The wrist of a welding robot bends in a fork whose faces lie at y = -70 and +71 mm from the wrist centre, and its body holds the bend drive, the tool's bearing and the tool's gearbox round a 22 mm torch cable that bends 105° up and 130° down. With x forward, a 90 mm reducer output seats at y = -32 (eight M3 on 82 mm) and a 37 × 7 mm bearing ends at y = 67.5, and through it comes the shaft that drives the tool's gearbox by mitre gears; a 36 mm gearbox on the line y = 43 stops at x = 48, with a 12 × 6 mm needle bearing at x = 64 to 70; on the x axis lie a 52 × 4 mm seal from x = 49, a 69 mm gear from 53.5 to 63.5, and a 90 × 13 mm bearing from 70 under a cap at 87 (four M4 on 106 mm). Peaks are 56 N m about y and 30 N m about x, gears run in grease, and 400 are made a year.

So many seats in different directions, joined by rooms for gears and cable, call for a casting. A356 keeps the weight at the arm's end low. At 400 a year it is sand cast in a core package, which forms the undercut rooms without a die, and then milled from four sides.

The body is two cheeks and a ring. Between the cheeks a 42 mm channel is open above and below, so the cable can bow freely as the wrist bends. The near cheek keeps an 11 mm floor for the reducer's M3 threads. 56 N m at 41 mm radius asks only 171 N from each of the eight screws. The far cheek holds the gearbox, with 4 mm left between its bore and the channel.

Round the 90 mm bearing the ring is 12.5 mm thick, to keep the seat round. Over the cheeks the body is 135 mm wide, leaving 2.5 and 3.5 mm in the fork.

The model, in build123d:

```python
"""Wrist body."""

import math
from functools import cache
from typing import NamedTuple
from build123d import *

J2_X, J2_Z = 163, 427  # shoulder, from J1 and the floor
ARM_L = 608  # J2 to J3
J4_UP = 199  # J3 to the roll axis
FORE_L = 634  # J3 to the wrist centre
J3_Z = J2_Z + ARM_L
J4_Z = J3_Z + J4_UP
J5_X = J2_X + FORE_L
SHOULDER, ELBOW, WRIST = Pos(J2_X, 0, J2_Z), Pos(J2_X, 0, J3_Z), Pos(J5_X, 0, J4_Z)
ORIGIN = {"base": Pos(), "turret": Pos(), "arm": SHOULDER, "elbow": ELBOW, "forearm": WRIST, "wrist": WRIST, "flange": WRIST}
STOCK = 3  # left for machining in the cast bores of reducer and gearbox; flat faces keep 2
LEAD_IN = 0.5  # chamfer of seats, spigots and shaft ends
TIGHT = 0.018  # interference of a bearing ring on a ground shaft or in a bored aluminium seat
NIP = 0.2  # left open behind a clamping piece, so that it bears on the ring and not beside it
PITCH = {3: 0.5, 4: 0.7, 5: 0.8, 6: 1, 8: 1.25, 10: 1.5, 12: 1.5, 20: 1.5, 32: 1.5}  # M12 to M32 are gland threads, EN 60423
PLUG_PITCH = 1
CLEAR = {3: 3.4, 4: 4.5, 5: 5.5, 6: 6.6, 8: 9, 10: 11}
CAP_HEAD = {3: 5.5, 4: 7, 5: 8.5, 6: 10, 8: 13, 10: 16}  # ISO 4762


def top(z, x=0, y=0):
    return Plane((x, y, z), (1, 0, 0), (0, 0, 1))


def under(z, x=0, y=0):
    return Plane((x, y, z), (1, 0, 0), (0, 0, -1))


def near(y, x=0, z=0):
    return Plane((x, y, z), (1, 0, 0), (0, -1, 0))


def far(y, x=0, z=0):
    return Plane((x, y, z), (1, 0, 0), (0, 1, 0))


def ahead(x, y=0, z=0):
    return Plane((x, y, z), (0, 1, 0), (1, 0, 0))


def behind(x, y=0, z=0):
    return Plane((x, y, z), (0, 1, 0), (-1, 0, 0))


def spun(plane, angle):
    """The plane turned about its normal."""
    return Plane(plane.location * Rot(0, 0, angle))


def radial(plane, angle, r, z=0):
    """A plane at radius r that looks away from the plane's normal axis."""
    way = spun(plane, angle).x_dir
    return Plane(plane.origin + way * r + plane.z_dir * z, plane.z_dir, way)


def polar(r, angle):
    return r * math.cos(math.radians(angle)), r * math.sin(math.radians(angle))


def ring(pcd, count, first=0):
    return [polar(pcd / 2, first + 360 * k / count) for k in range(count)]


def flipped(points):
    """The same places, seen from the other side of their plane."""
    return [(x, -y) for x, y in points]


CENTRE = [(0, 0)]


def corners(*points):
    """The outline of a polygon whose corners (x, y, r) are rounded."""
    area = sum(a[0] * b[1] - b[0] * a[1] for a, b in zip(points, points[1:] + points[:1]))
    points, arcs = points if area > 0 else points[::-1], []
    for before, here, after in zip(points[-1:] + points[:-1], points, points[1:] + points[:1]):
        a, b = math.atan2(here[1] - before[1], here[0] - before[0]), math.atan2(after[1] - here[1], after[0] - here[0])
        turn = (b - a + math.pi) % math.tau - math.pi
        r = math.copysign(here[2], turn) if len(here) > 2 else 0
        arcs.append((here[0] - r * math.sin(a + turn / 2) / math.cos(turn / 2), here[1] + r * math.cos(a + turn / 2) / math.cos(turn / 2), r))
    return arcs


def rect(x0, x1, y0, y1, r=0):
    return corners((x0, y0, r), (x1, y0, r), (x1, y1, r), (x0, y1, r))


def disc(d, x=0, y=0):
    return [(x, y, d / 2)]


def headings(arcs):
    """The direction of the tangent that leaves each arc."""
    return [math.atan2(b[1] - a[1], b[0] - a[0]) + math.asin((a[2] - b[2]) / math.dist(a[:2], b[:2])) for a, b in zip(arcs, arcs[1:] + arcs[:1])]


def inset(arcs, by, least=1):
    """The outline moved inward; a corner keeps a radius of least."""
    if len(arcs) == 1 or not by:
        return [(x, y, r - by) for x, y, r in arcs]
    ways, out = headings(arcs), []
    for (x, y, r), a, b in zip(arcs, ways[-1:] + ways[:-1], ways):
        turn = (b - a + math.pi) % math.tau - math.pi
        new = max(r - by, least) if r > 0 else min(r - by, -least) if r < 0 else 0
        shift = (new - r + by) / math.cos(turn / 2) if new != r - by else 0
        out.append((x - shift * math.sin(a + turn / 2), y + shift * math.cos(a + turn / 2), new))
    return out


def wire(arcs, plane=Plane.XY):
    if len(arcs) == 1:
        return Wire([Edge.make_circle(arcs[0][2], Plane(plane.from_local_coords((*arcs[0][:2], 0)), plane.x_dir, plane.z_dir))])
    ways, edges = headings(arcs), []
    on = lambda arc, way: plane.from_local_coords((arc[0] + arc[2] * math.sin(way), arc[1] - arc[2] * math.cos(way), 0))
    for arc, after, a, b in zip(arcs, arcs[1:] + arcs[:1], ways[-1:] + ways[:-1], ways):
        if arc[2]:
            turn = (b - a) % math.tau if arc[2] > 0 else -((a - b) % math.tau)
            edges.append(Edge.make_three_point_arc(on(arc, a), on(arc, a + turn / 2), on(arc, b)))
        edges.append(Edge.make_line(on(arc, b), on(after, b)))
    return Wire(edges)


CUT = Mode.SUBTRACT


def prism(arcs, plane, height, draft=0, edge=0, foot=0):
    """An outline extruded with draft; edge rounds its far rim and foot its near one."""
    if draft:
        solid = Solid.make_loft([wire(arcs, plane), wire(inset(arcs, abs(height) * math.tan(math.radians(draft))), plane.offset(height))], ruled=True)
    else:
        solid = Solid.extrude(Face(wire(arcs, plane)), plane.z_dir * height)
    for radius, level in ((edge, height), (foot, 0)):
        if radius:
            solid = solid.fillet(radius, [e for e in solid.edges() if all(abs(plane.to_local_coords(e @ t).Z - level) < 1e-3 for t in (0.2, 0.7))])
    return solid


def pad(arcs, plane, height, draft=0, edge=0, foot=0, mode=Mode.ADD):
    add(prism(arcs, plane, height, draft, edge, foot), mode=mode)


def revolved(profile, plane=Plane.XY):
    section = Plane(plane.origin, plane.x_dir, -plane.y_dir)
    return Solid.revolve(Face(wire(corners(*profile), section)), 360, Axis(plane.origin, plane.z_dir))


def spin(profile, plane=Plane.XY, mode=Mode.ADD):
    """Revolves a profile of (r, z) or (r, z, corner radius) about the plane's normal."""
    add(revolved(profile, plane), mode=mode)


def brick(x0, x1, y0, y1, z0, z1, mode=Mode.ADD):
    add(Solid.make_box(x1 - x0, y1 - y0, z1 - z0, Plane((x0, y0, z0))), mode=mode)


class Holes(NamedTuple):
    """Holes that go into a plane. how: drill (through), tap (blind), nut (tapped through), ream (blind), flat (counterbore),
    sink (countersunk), bore, or seat (with a lead-in; H7 up to 100 across). cored: the diameter that the casting already has."""
    plane: Plane
    points: list
    d: float
    depth: float
    how: str = "drill"
    cored: float = 0
    fine: float = 0  # the pitch of a thread that PITCH doesn't give
    point: float = 140  # the drill's
    fit: str = ""  # of a reamed hole that is not H7

    @property
    def pitch(self):
        return self.fine or PITCH[self.d]

    def profile(self):
        r, z = self.d / 2, -self.depth
        point = lambda r, z: [(r, z), (0, z - r / math.tan(math.radians(self.point / 2)))]
        if self.how == "tap":
            core = r - self.pitch / 2
            return [(0, 0), (r, 0), (r, z), (core, z), *point(core, z - 2 * self.pitch)]
        if self.how == "ream":
            return [(0, 0), (r, 0), *point(r, z)]
        if self.how == "sink":
            return [(0, 0), (1.13 * self.d, 0), (CLEAR[self.d] / 2, CLEAR[self.d] / 2 - 1.13 * self.d), (CLEAR[self.d] / 2, z), (0, z)]
        if self.how == "seat":
            return [(0, 0), (r + LEAD_IN, 0), (r, -LEAD_IN), (r, z), (0, z)]
        return [(0, 0), (r, 0), (r, z), (0, z)]

    def solids(self):
        tool = revolved(self.profile())
        return [tool.moved(self.plane.location * Pos(p)) for p in self.points]

    def back(self):
        """The same through holes, made from the other side."""
        p = self.plane.offset(-self.depth)
        return self._replace(plane=Plane(p.origin, p.x_dir, -p.z_dir), points=flipped(self.points))


class Flat(NamedTuple):
    """A machined face: all that stands on the plane inside the outline goes, up to height."""
    plane: Plane
    outline: list
    height: float = STOCK + 0.5

    def solids(self):
        return [Solid.extrude(Face(wire(self.outline, self.plane)), self.plane.z_dir * self.height)]


def zero_hole(plane):
    """J2 to J5 each have one in both of their links; a gauge with two pins bridges the pair only when the joint is at zero."""
    return Holes(plane, CENTRE, 4, 6, "ream", point=118)


def machine(*cuts):
    if cuts:
        add([solid for cut in cuts for solid in cut.solids()], mode=CUT)


class Screws(NamedTuple):
    """A set of like screws. Their heads bear on the plane, in the frame of the link; the thread begins grip below it."""
    size: str
    link: str
    plane: Plane
    points: list
    grip: float
    body: str = ""

    @property
    def d(self):
        return int(self.size.split("M")[1].split("x")[0])

    @property
    def length(self):
        return int(self.size.split("x")[1])

    @property
    def fine(self):
        return PLUG_PITCH if self.size.startswith("plug") else 0

    def clear(self):
        return Holes(self.plane, self.points, CLEAR[self.d], self.grip)

    def spot(self, depth):
        return Holes(self.plane.offset(depth), self.points, CAP_HEAD[self.d] + 1.5, depth, "flat")

    def tap(self):
        return Holes(self.plane.offset(-self.grip), self.points, self.d, self.length - self.grip + 2 * PITCH[self.d], "tap", fine=self.fine)

    def nut(self, wall):
        return Holes(self.plane.offset(-self.grip), self.points, self.d, wall, "nut", fine=self.fine)

    def places(self):
        return [ORIGIN[self.link] * self.plane.location * Pos(p) for p in self.points]


GROOVE_W = 2.8
GROOVE_H = 1.5
J5_OUTPUT = 90
J5_CHEEK_Y = -32
J5_OUTPUT_HOLES = ring(82, 8, 22.5)
RING_R, RING_X, CAP_X, CAP_T = 57.5, 55, 87, 9
CHANNEL = 21
WRIST_W = 67.5
CAP_HOLES, LUG_R, LUG_X = ring(106, 4, 45), 7.5, 67
J6_MODULE = 1
J6_GEAR_TEETH = 67
J6_PINION_TEETH = 19
J6_OFFSET = J6_MODULE * (J6_GEAR_TEETH + J6_PINION_TEETH) / 2
PLANET_D = 36
PLANET_X = 48
PLANET_PILOT = 22
PLANET_PCD = 30
PLANET_HOLES = [polar(PLANET_PCD / 2, angle) for angle in (150, 210)]
PLANET_PIN_AT, PLANET_PIN = [(14, 0)], (3, 8)  # takes the gearbox's reaction torque
GEAR_WALL = 5
J6_BEARING_X = 70
J6_BEARING = (60, 90, 13)
BORE_SEAL, NEEDLES = (45, 52, 4), (8, 12, 6)  # the seal on the gear's sleeve, and the bearing ahead of the pinion
WALL_X = PLANET_X + GEAR_WALL
WALL_BORE = 45.6
BUSH_X = 44
NEEDLES_X = J6_BEARING_X - NEEDLES[2]
NEEDLES_SEAT = NEEDLES[1] - 0.025
SUPPORT = (25, 37, 7)
WRIST_BACK = -40
NEAR_CHEEK_R = 54
FAR_CHEEK_R = 30
CAP_RING_DEPTH = GROOVE_H - NIP  # the step for the O-ring under the cap
J5_OUTPUT_SCREWS = Screws("M3x20", "wrist", near(J5_CHEEK_Y - 12), J5_OUTPUT_HOLES, 12)
PLANET_SCREWS = Screws("button M3x8", "wrist", ahead(WALL_X - 2, J6_OFFSET), PLANET_HOLES, GEAR_WALL - 2)
CAP_SCREWS = Screws("M4x12", "wrist", ahead(CAP_X + CAP_T - 4.5), CAP_HOLES, CAP_T - 4.5)
BEARING_PLUG = Screws("button M4x8", "wrist", top(RING_R - 0.5), [(78, 0)], 0)
GEAR_PLUG = Screws("button M4x8", "wrist", radial(ahead(60), 118, RING_R - 0.5), CENTRE, 0)
MITRE_PLUG = Screws("button M4x8", "wrist", top(FAR_CHEEK_R - 0.5), [(WRIST_BACK + FAR_CHEEK_R, J6_OFFSET)], 0)
WRIST_CUTS = [
    Flat(ahead(CAP_X), disc(130)), Holes(ahead(CAP_X), CENTRE, J6_BEARING[1] + 2 * GROOVE_W, CAP_RING_DEPTH, "bore", 76),
    Holes(ahead(CAP_X - CAP_RING_DEPTH), CENTRE, J6_BEARING[1], CAP_X - CAP_RING_DEPTH - J6_BEARING_X, "seat", 76),
    Holes(ahead(J6_BEARING_X), CENTRE, 75, 0.5, "bore", 64), Holes(ahead(J6_BEARING_X - 0.5), CENTRE, 70, J6_BEARING_X - 0.5 - WALL_X, "bore", 41),
    Holes(ahead(WALL_X), CENTRE, BORE_SEAL[1], BORE_SEAL[2], "seat", 41), Holes(ahead(WALL_X - BORE_SEAL[2]), CENTRE, WALL_BORE, WALL_X - BORE_SEAL[2] - BUSH_X, "bore", 41),
    Holes(ahead(WALL_X, J6_OFFSET), PLANET_HOLES, 6.2, 2, "flat"), PLANET_SCREWS.clear(), CAP_SCREWS.tap(),
    Holes(behind(WRIST_BACK, J6_OFFSET), CENTRE, PLANET_D, PLANET_X - WRIST_BACK, "seat", PLANET_D - 2 * STOCK),
    Holes(behind(PLANET_X, J6_OFFSET), CENTRE, PLANET_PILOT, NEEDLES_X - PLANET_X, "flat"), Holes(behind(NEEDLES_X, J6_OFFSET), CENTRE, NEEDLES_SEAT, NEEDLES[2], "ream", fit="d12 R6"),
    Holes(behind(PLANET_X, J6_OFFSET), PLANET_PIN_AT, PLANET_PIN[0], PLANET_PIN[1] / 2 + 1, "ream"),
    Flat(near(-WRIST_W), disc(130)), Holes(near(-WRIST_W), CENTRE, J5_OUTPUT, WRIST_W + J5_CHEEK_Y, "seat"), J5_OUTPUT_SCREWS.nut(-J5_CHEEK_Y - CHANNEL),
    Flat(far(WRIST_W), rect(-50, 85, -45, 45)), Holes(far(WRIST_W), CENTRE, SUPPORT[1] - TIGHT, SUPPORT[2], "seat", 32),
    zero_hole(top(NEAR_CHEEK_R, 0, -55)), zero_hole(under(-RING_R, 78)),  # J5, and J6 against the flange's pin
]
WRIST_PLUG_HOLES = [BEARING_PLUG.nut(13), GEAR_PLUG.nut(20), MITRE_PLUG.nut(13)]
NEEDLE_PILOT = Holes(behind(NEEDLES_X, J6_OFFSET), CENTRE, NEEDLES[1] - 0.2, NEEDLES[2] + 0.5, "ream")  # the drill runs on past the reamer


@cache
def wrist_casting():
    with BuildPart() as part:
        spin([(0, 34), (47, 34, 2), (RING_R, RING_X, 8), (RING_R, CAP_X + 2), (0, CAP_X + 2)], ahead(0))
        brick(0, BUSH_X + 1, -CHANNEL, CHANNEL, -70, 70, CUT)  # the torch cable's way
        pad([(0, 0, NEAR_CHEEK_R), (17, 0, 44)], near(-CHANNEL), WRIST_W + 2 - CHANNEL, foot=3)
        pad([(WRIST_BACK + FAR_CHEEK_R, 0, FAR_CHEEK_R), (40, 0, 34)], near(WRIST_W + 2), WRIST_W + 2 - CHANNEL, edge=3)
        for y, z in CAP_HOLES:
            pad([(0.8 * y, 0.8 * z, LUG_R + 2), (y, z, LUG_R)], ahead(CAP_X + 2), LUG_X - CAP_X - 2, edge=3)
            fillet([e for e in edges(Select.NEW) if e.center().X < CAP_X], 5)
        spin([(0, BUSH_X), (20.5, BUSH_X), (20.5, WALL_X + 2), (38, WALL_X + 2, 2), (38, CAP_X + 3), (0, CAP_X + 3)], ahead(0), mode=CUT)
        pad(disc(20, J6_OFFSET), ahead(WALL_X + 1), J6_BEARING_X + 1 - WALL_X)  # boss of the needle bearing
        pad(disc(J5_OUTPUT - 2 * STOCK), near(-WRIST_W - 3), -(WRIST_W + 3 + J5_CHEEK_Y - 2), edge=2, mode=CUT)
        pad(disc(PLANET_D - 2 * STOCK), ahead(WRIST_BACK - 1, J6_OFFSET), PLANET_X - 2 - WRIST_BACK + 1, mode=CUT)
        pad(disc(32), far(J6_OFFSET + 4), 30, mode=CUT)
        for plug in (BEARING_PLUG, GEAR_PLUG, MITRE_PLUG):
            pad(disc(9, *plug.points[0]), plug.plane, 2, mode=CUT)
    return part.part


with BuildPart() as part:
    add(wrist_casting())
    machine(*WRIST_CUTS, *WRIST_PLUG_HOLES, NEEDLE_PILOT)

result = part.part
```
